The housing of a hoist's handle has an upper and a lower shell. The band between them holds the display and two buttons. Measurements are from the rope's axis, X to the front, and up from the lower shell's edge.

- The shells' edges are 53 mm apart. Each outline reaches 71.5 mm to the front, 49.5 mm to the back and 54.5 mm to each side, with 35.5 mm corners.
- Each shell has a lip 4 mm high that steps into the band, 2.3 mm inside that outline.
- Display: bezel 34 x 26 x 1.5 mm, body 28 x 20 x 9 mm, glued. It faces front at mid height, its bezel seated at X = 72.
- Buttons: 12 mm threads, 14.5 mm heads, panel nuts 14 mm across flats. They sit at (70.3, ±32.9), mid height, turned 22 degrees outward.
- Knocks and gloved hands, indoors. 200 a year.

At 200 a year a mould does not pay, so the band is printed in resin, sanded and painted.

It is a ring 126 x 114 mm and 53 mm high. The outside swells 2.5 mm beyond the shells, and tapers back to their outline over the last 6 mm at each end. The joints are then flush and no edge catches a glove. The bore lies 4.5 mm inside the widest outline and leaves 0.3 mm round the shells' lips, which hold the band without screws.

The display's bezel sits in a pocket 2 mm deep, half a millimetre below the surface, so a knock meets the band first. The window is 28.5 x 20.5 mm.

Each button has a flat 16 mm seat outside and a flat 18 mm one inside, because its place lies on a rounded corner. The wall between them is 3.5 mm, with a 12.4 mm hole.

The part in CadQuery (millimetres):

```python
"""Head band."""

import math
import cadquery as cq

HEAD_BACK = 52
HEAD_FRONT = 74
HEAD_HALF_W = 57
HEAD_R = 38
BAND_H = 53
DISPLAY_W, DISPLAY_H, BUTTON_ANGLE = 28, 20, 22
UP = (0, 0, 1)


def polar(r, angle, z=0):
    return cq.Vector(r * math.cos(math.radians(angle)), r * math.sin(math.radians(angle)), z)


def head_section(inset, z):
    return (
        cq.Sketch()
        .rect(HEAD_FRONT + HEAD_BACK - 2 * inset, 2 * (HEAD_HALF_W - inset))
        .vertices()
        .fillet(HEAD_R - inset)
        .moved(cq.Location(cq.Vector((HEAD_FRONT - HEAD_BACK) / 2, 0, z)))
    )


BAND_BORE = 4.5
SHELL_EDGE = 2.5
DISPLAY_PLACE = cq.Workplane("YZ", origin=(HEAD_FRONT - 2, 0, BAND_H / 2))
BUTTON_PLACES = [
    cq.Plane(
        origin=cq.Vector(HEAD_FRONT - HEAD_R, s * (HEAD_HALF_W - HEAD_R), BAND_H / 2) + polar(HEAD_R - 1, s * BUTTON_ANGLE),
        xDir=UP,
        normal=polar(1, s * BUTTON_ANGLE),
    )
    for s in (1, -1)
]
BUTTON_WALL = BAND_BORE - 1


def make_head_band():
    sections = [head_section(inset, z) for inset, z in ((SHELL_EDGE, 0), (0, 6), (0, BAND_H - 6), (SHELL_EDGE, BAND_H))]
    band = cq.Workplane("XY").placeSketch(*sections).loft(ruled=True)
    band = band.cut(cq.Workplane("XY").placeSketch(head_section(BAND_BORE, 0)).extrude(BAND_H))

    band = band.cut(DISPLAY_PLACE.rect(DISPLAY_W + 6.6, DISPLAY_H + 6.6).extrude(3))
    band = band.cut(DISPLAY_PLACE.rect(DISPLAY_W + 0.5, DISPLAY_H + 0.5).extrude(6, both=True))

    for place in BUTTON_PLACES:
        band = band.cut(cq.Workplane(place).circle(8).extrude(2))
        band = band.cut(cq.Workplane(place).circle(6.2).extrude(7, both=True))
        band = band.cut(cq.Workplane(place).workplane(offset=-BUTTON_WALL).circle(9).extrude(-2))
    return band


result = make_head_band()
```
